This is the lower left rear corner of a sweeper's painted skin, 100 a year. Heights are from the ground, lengths forward from the tail, widths from the centre line.

It lies flush with its neighbours across 4 mm seams. The seams' middles are: rear door, 300 mm out; upper panel, 407 mm high; sill panel, 92 mm forward down to 372 high, then slanting to 182 forward at 274 high. The lower edge is 108 mm high.

The flank is 405 mm out. The body's corner is bevelled by 48 mm with 40 mm edge radii, and the tail tucks in by 40 mm from 216 high down to 100. The wheel opening, centred 305 mm forward, is 182 mm in half width at 100 high and 153 at 319, with a 20 mm flare round it.

A distance sensor with a 20 mm barrel looks aft at 322 out, 318 high. The panel is screwed from inside to a steel bracket of the frame, by two M6 bosses 15 mm high. Their 28 mm bases are bonded inside the tail face at 322 out, 255 and 380 high. Expect rain, sun and knocks.

The shape belongs to the whole body, so the work is in making a doubly bent shell cheaply a hundred times. Vacuum forming ABS needs one simple mould. The sheet thins as it is drawn: near the top edge, 107 mm of it become 161 mm of panel round the corner. So the 4 mm wall takes 6 mm sheet; 4 mm sheet would leave about 2.6 mm. An injection tool this size would not pay.

The panel wraps from flank to tail in one piece, taking in the bevel, the tuck and the rear end of the wheel's flare. These bends stiffen it without ribs. The tail face lies along the direction of draw, so the mould is tilted 10° to give it draft.

The edges are trimmed on a router, those along the seams 2 mm back from the seam's middle. The sill seam's bend, 372 mm high, is rounded to about 30 mm. The wheel opening takes away the lower front part.

The sensor hole is 20.5 mm, a quarter of a millimetre clear all round. Paint protects the ABS from sunlight.

CAD program (FreeCAD, mm):

```python
"""Left rear corner. x runs back from the nose, with the tail at 1700; y runs to the right from the centre line, so this part's y is negative; z runs up from the ground."""

import math
import FreeCAD as App
import Part
from FreeCAD import Vector

REAR_X = 1395
LENGTH, WALL, GAP = 1700, 4, 4
SIDE_Y, FLARE = 405, 20
SILL_Z = 100
WAIST_Z = 407
HULL_R = 40
CORNER, TUCK_Z = 48, 216
DOOR_Y = 300
TAIL_SEAM = [(1608, WAIST_Z), (1608, 372), (1518, 274)]
ARCH = (182, 153, 319, 85)  # half width at the sill and at the top, height, corner radius
ARCH_LIP = (198, 167, 343, 100)
ARCH_FOOT = (220, 194, 392, 135)
SONAR_D = 20
CORNER_SONAR = (322, 318)


def outline(corners, y):
    """A face at y through corners (x, z), or (x, z, radius) where one is rounded."""
    points = [Vector(c[0], y, c[1]) for c in corners]
    turns = []
    for i, corner in enumerate(corners):
        at = points[i]
        if len(corner) == 3:
            radius = corner[2]
            back = (points[i - 1] - at).normalize()
            ahead = (points[(i + 1) % len(points)] - at).normalize()
            half = back.getAngle(ahead) / 2
            reach = radius / math.tan(half)
            middle = (back + ahead).normalize() * (radius / math.sin(half) - radius)
            turns.append((at + back * reach, at + middle, at + ahead * reach))
        else:
            turns.append((at,))
    edges = []
    for turn, following in zip(turns, turns[1:] + turns[:1]):
        if len(turn) == 3:
            edges.append(Part.Arc(*turn).toShape())
        edges.append(Part.LineSegment(turn[-1], following[0]).toShape())
    return Part.Face(Part.Wire(edges))


def both_sides(half):
    """The corners of an outline that is symmetric about u = 0, from those of its right half."""
    return [*half, *[(-u, *rest) for u, *rest in half[::-1]]]


def pad(corners, start, end):
    """Extrudes an outline to the left, between two distances from the centre line."""
    return outline(corners, -start).extrude(Vector(0, start - end, 0))


def hull_form(inset):
    """The left rear of the hull, with rounded edges; inset gives its inner face."""
    # the flat-sided core on which the edges are rounded
    x, y = LENGTH - HULL_R, SIDE_Y - HULL_R
    corner = CORNER - HULL_R * (2 - math.sqrt(2))
    plan = [(1400, -200), (x, -200), (x, corner - y), (x - corner, -y), (1400, -y), (1400, -200)]
    core = Part.Face(Part.makePolygon([Vector(u, v, 40) for u, v in plan])).extrude(Vector(0, 0, 460))

    # the tail tucks in towards the sill
    rise = Vector(40, 0, TUCK_Z - SILL_Z)
    outward = Vector(rise.z, 0, -rise.x).normalize()
    at = Vector(LENGTH, -500, TUCK_Z) - outward * HULL_R
    low, high = at - rise * 2, at + rise
    tuck = Part.Face(Part.makePolygon([low, high, Vector(high.x, -500, low.z), low]))
    core = core.cut(tuck.extrude(Vector(0, 500, 0))).Solids[0]

    rounded = core.makeOffsetShape(HULL_R - inset, 1e-4, join=0)
    return Part.makeSolid(rounded.Shells[0])


def arch(x, sizes, less=0):
    """The outline of a wheel arch about x, which runs on to the ground."""
    low, high, top, radius = sizes
    at_ground = low + (low - high) * SILL_Z / (top - SILL_Z)
    corners = both_sides([(at_ground - less, 0), (high - less, top - 0.6 * less, radius - less)])
    return [(x + u, *rest) for u, *rest in corners]


def flare_form(x, inset):
    """The swelling round a left wheel arch, blended into a slab of the flank."""
    body = Part.makeBox(600, 30 - inset, WAIST_Z + 50, Vector(x - 300, inset - SIDE_Y, -20))
    foot = outline(arch(x, ARCH_FOOT, 0.3 * inset), inset - SIDE_Y)
    lip = outline(arch(x, ARCH_LIP, 0.3 * inset), inset - SIDE_Y - FLARE)
    body = body.fuse(Part.makeLoft([foot.OuterWire, lip.OuterWire], True, True)).removeSplitter()
    for y, radius in ((SIDE_Y + FLARE, 18 - inset), (SIDE_Y, 22 + inset)):
        level = [e for e in body.Edges
                 if e.BoundBox.YLength < 0.01 and abs(e.CenterOfMass.y - (inset - y)) < 0.01]
        body = body.makeFillet(radius, [e for e in level
                                        if abs(e.CenterOfMass.x - x) < 280 and 1 < e.CenterOfMass.z < WAIST_Z])
    return body.common(Part.makeBox(245 + 227, 500, WAIST_Z + 10 - (SILL_Z - 25), Vector(x - 245, -500, SILL_Z - 25)))


def skirt_form(inset):
    return hull_form(inset).fuse(flare_form(REAR_X, inset)).removeSplitter()


def make_left_rear_corner():
    top, bend, end = TAIL_SEAM
    # half the gap is left free along every seam
    gap = GAP / 2
    drop = gap * math.tan(math.atan2(bend[0] - end[0], bend[1] - end[1]) / 2)
    seams = [
        (top[0] + gap, WAIST_Z - gap),
        (bend[0] + gap, bend[1] - drop, 30 + gap),
        (end[0] + gap, end[1] - drop),
        (end[0] + gap, SILL_Z + 6 + gap),
        (LENGTH + 50 - gap, SILL_Z + 6 + gap),
        (LENGTH + 50 - gap, WAIST_Z - gap),
    ]
    corner = skirt_form(0).common(pad(seams, DOOR_Y + gap, 500))
    corner = corner.cut(skirt_form(WALL))
    corner = corner.cut(pad(arch(REAR_X, ARCH), 0, 500))
    sonar = Part.makeCylinder((SONAR_D + 0.5) / 2, 200, Vector(LENGTH - 100, -CORNER_SONAR[0], CORNER_SONAR[1]), Vector(1, 0, 0))
    return corner.cut(sonar).removeSplitter()


result = make_left_rear_corner()
Part.show(result)
```
